Please design the floor and both end walls of a 53 kg tracked cleaner's hull, for wet roofs, 300 a year. It carries an 8 kg battery.

Origin on the ground, mid-hull; x forward, y left, z up. Side plates close it at y=±222. Floor top z=21; end walls' outsides x=±261; rim z=110.

Floor (x/y): M5 screws from below −228,−185,−130,−70,0,70,130/±213 and 176,224/±203. M4 threads 150,238/0,±60; −224,−172/120; −138,−2/±157; 32,124/±79. M5 threads −70/±159. Ø8 drains ±242/±165.

Rear wall (y/z): M6 screws ±200/39,97 and ±212/46. M4 threads ±166,±184/57 and 27,83/64. Openings Ø16 ±130/78, Ø40 55/64, Ø22 −70/72 and −15/88, Ø12 ±175/82.

Front wall (y/z): M6 screws ±200/68,97. M8 screws ±212/46. M5 threads ±72,±120/97.5. Openings Ø12 ±150/42 and −95,−121/58.

Since the side plates close the sides, floor and end walls can be one strip with two bends. There are no corners to weld. At 300 a year I laser cut it with all its holes and fold it on a brake, which needs no tool of its own.

The sheet is 5052, which bends well and stands the wet, 3 mm thick with an inside radius of 3. It is 522 long outside, 444 wide and 92 high. Powder coating protects it.

Three millimetres are too thin for good threads, so the M4 and M5 threads are clinch nuts, pressed into 5.4 and 6.4 mm holes. They also stay put when a unit is changed from above. Screws that pass through have ordinary clearance holes.

The holes nearest to a bend are the drains. Their edges lie 9 mm from where the curve begins, so folding doesn't pull them oval.

The model, in FreeCAD:

```python
"""Hull tray."""

import FreeCAD as App
import Part
from FreeCAD import Vector

X, Z = Vector(1, 0, 0), Vector(0, 0, 1)
SIDES = (-1, 1)  # right, left
CLEAR = {3: 3.4, 4: 4.5, 5: 5.5, 6: 6.6, 8: 9, 12: 12.5}
CLINCH_HOLE = {4: 5.4, 5: 6.4}
HULL_X = 261  # to the outside of the end walls
HULL_TOP = 110
FLOOR_Z = 21  # the floor's upper face
TRAY_T, TRAY_R = 3, 3
SIDE_IN, SIDE_T = 222, 8
SIDE_OUT = SIDE_IN + SIDE_T
POST_X, POST_Y, POST_H = 20, 30, 84
POST_AT = (HULL_X - TRAY_T - POST_X / 2, SIDE_IN - POST_Y / 2, HULL_TOP - POST_H / 2)
WALL_SCREW_Y, POST_WALL_Z = 200, [POST_AT[2] + k * 29 for k in (-1, 0, 1)]
WALL_SCREW_Z = {-1: POST_WALL_Z[::2], 1: POST_WALL_Z[1:]}  # rear, front: there they leave room for a spanner at the M8 screws' nuts
JACK_Y = 212  # track jack screws at the rear, head stops at the front
RAIL_W = 18
RAIL_TAIL_X = (-228, -185)
RAIL_Y = SIDE_IN - RAIL_W / 2
RAIL_FLOOR_X = (-130, -70, 0, 70, 130)
FLOOR_DRAINS, FLOOR_DRAIN_D = [(i * 242, j * 165) for i in SIDES for j in SIDES], 8
TRACK_PITCH = 12.5
WHEELBASE = 32 * TRACK_PITCH
AXLE_Z = 46  # height of the axles at the tracks' ends
BLOCK_SCREW_X = 24
BLOCK_FLOOR_Y = SIDE_OUT - 27  # for the floor screws into the drive shafts' bearing blocks
HINGE_Y = 96
HINGE_PITCH = 48
HINGE_SCREW = 12.5
LATCH_Y = 130
LATCH_Z = 78
LATCH_D = 16
DEPTH_M = 8
BATTERY_X = -70
BED_SCREWS = [(i * 68, j * 157) for i in SIDES for j in SIDES]
STRAP_SCREW_Y = 159
BOX_X = 78
BOX_SCREWS = [(i * 46, j * 79) for i in SIDES for j in SIDES]
DRIVER_X = 194
DRIVER_Y = (-60, 60, 0)
DRIVER_EARS = 44
CONTACTOR_AT = (-198, 120)
CONTACTOR_EARS = 26
SWITCH_AT = (55, 64)
SWITCH_D = 40
SWITCH_EARS = 28
STOP_AT, STOP_D = (-70, 72), 22
GAUGE_AT = (-15, 88)
GAUGE_D = 22
SENSOR_Y = 175
SHELF_Z = 36
SHELF_SCREW = (9, 21)
REAR_ENTRY_Z = 82
FRONT_ENTRY = (150, 42)
GROMMET_HOLE = 12
GLAND_Y, GLAND_Z, GLAND_D = (-95, -121), 58, 12


def block(x, y, bottom, top, radius):
    """A box centred on the Z axis, x and y to each side, with its lower edges along Y rounded."""
    box = Part.makeBox(2 * x, 2 * y, top - bottom, Vector(-x, -y, bottom))
    edges = [e for e in box.Edges if abs(e.CenterOfMass.y) < 0.01 and abs(e.CenterOfMass.z - bottom) < 0.01]
    return box.makeFillet(radius, edges)


WALL_ENTRIES = [*((-1, s * SENSOR_Y, REAR_ENTRY_Z) for s in SIDES), *((1, s * FRONT_ENTRY[0], FRONT_ENTRY[1]) for s in SIDES)]
SHELF_SCREWS = [(-1, s * SENSOR_Y + k * SHELF_SCREW[0], SHELF_Z + SHELF_SCREW[1]) for s in SIDES for k in SIDES]
SWITCH_SCREWS = [(-1, SWITCH_AT[0] + k * SWITCH_EARS, SWITCH_AT[1]) for k in SIDES]
WALL_SCREWS = [(end, s * WALL_SCREW_Y, z) for end in SIDES for s in SIDES for z in WALL_SCREW_Z[end]]
HINGE_SCREW_Y = [s * HINGE_Y + k * HINGE_PITCH / 2 for s in SIDES for k in SIDES]
LEAF_SCREWS = [(1, y, HULL_TOP - HINGE_SCREW) for y in HINGE_SCREW_Y]
DRIVER_SCREWS = [(DRIVER_X + k * DRIVER_EARS, y) for y in DRIVER_Y for k in SIDES]
CONTACTOR_SCREWS = [(CONTACTOR_AT[0] + k * CONTACTOR_EARS, CONTACTOR_AT[1]) for k in SIDES]
FLOOR_NUTS = [*DRIVER_SCREWS, *CONTACTOR_SCREWS, *((BATTERY_X + x, y) for x, y in BED_SCREWS), *((BOX_X + x, y) for x, y in BOX_SCREWS)]
STRAP_SCREWS = [(BATTERY_X, s * STRAP_SCREW_Y) for s in SIDES]
SEAM_SCREWS = [*((x, RAIL_Y) for x in RAIL_TAIL_X + RAIL_FLOOR_X), *((WHEELBASE / 2 + k * BLOCK_SCREW_X, BLOCK_FLOOR_Y) for k in SIDES)]
FLOOR_SCREWS = [(x, s * y) for s in SIDES for x, y in SEAM_SCREWS]
FLOOR_HOLES = [
    *((*p, CLINCH_HOLE[4]) for p in FLOOR_NUTS),
    *((*p, CLINCH_HOLE[5]) for p in STRAP_SCREWS),
    *((*p, CLEAR[5]) for p in FLOOR_SCREWS),
    *((*p, FLOOR_DRAIN_D) for p in FLOOR_DRAINS),
]
WALL_HOLES = [
    *((*p, CLEAR[6]) for p in WALL_SCREWS),
    *((end, s * JACK_Y, AXLE_Z, CLEAR[m]) for end, m in ((-1, 6), (1, DEPTH_M)) for s in SIDES),
    *((*p, CLINCH_HOLE[5]) for p in LEAF_SCREWS),
    *((*p, CLINCH_HOLE[4]) for p in SHELF_SCREWS + SWITCH_SCREWS),
    *((*p, GROMMET_HOLE) for p in WALL_ENTRIES),
    *((1, y, GLAND_Z, GLAND_D + 0.3) for y in GLAND_Y),
    *((-1, s * LATCH_Y, LATCH_Z, LATCH_D + 0.3) for s in SIDES),
    (-1, *SWITCH_AT, SWITCH_D + 0.5),
    (-1, *STOP_AT, STOP_D + 0.3),
    (-1, *GAUGE_AT, GAUGE_D + 0.3),
]
TRAY_HOLES = [
    *(Part.makeCylinder(d / 2, TRAY_T, Vector(x, y, FLOOR_Z), Z * -1) for x, y, d in FLOOR_HOLES),
    *(Part.makeCylinder(d / 2, TRAY_T, Vector(end * HULL_X, y, z), X * -end) for end, y, z, d in WALL_HOLES),
]

tray = block(HULL_X, SIDE_IN, FLOOR_Z - TRAY_T, HULL_TOP, TRAY_R + TRAY_T)
tray = tray.cut(block(HULL_X - TRAY_T, SIDE_IN + 1, FLOOR_Z, HULL_TOP + 1, TRAY_R))
tray = tray.cut(TRAY_HOLES)

result = tray
Part.show(result)
```
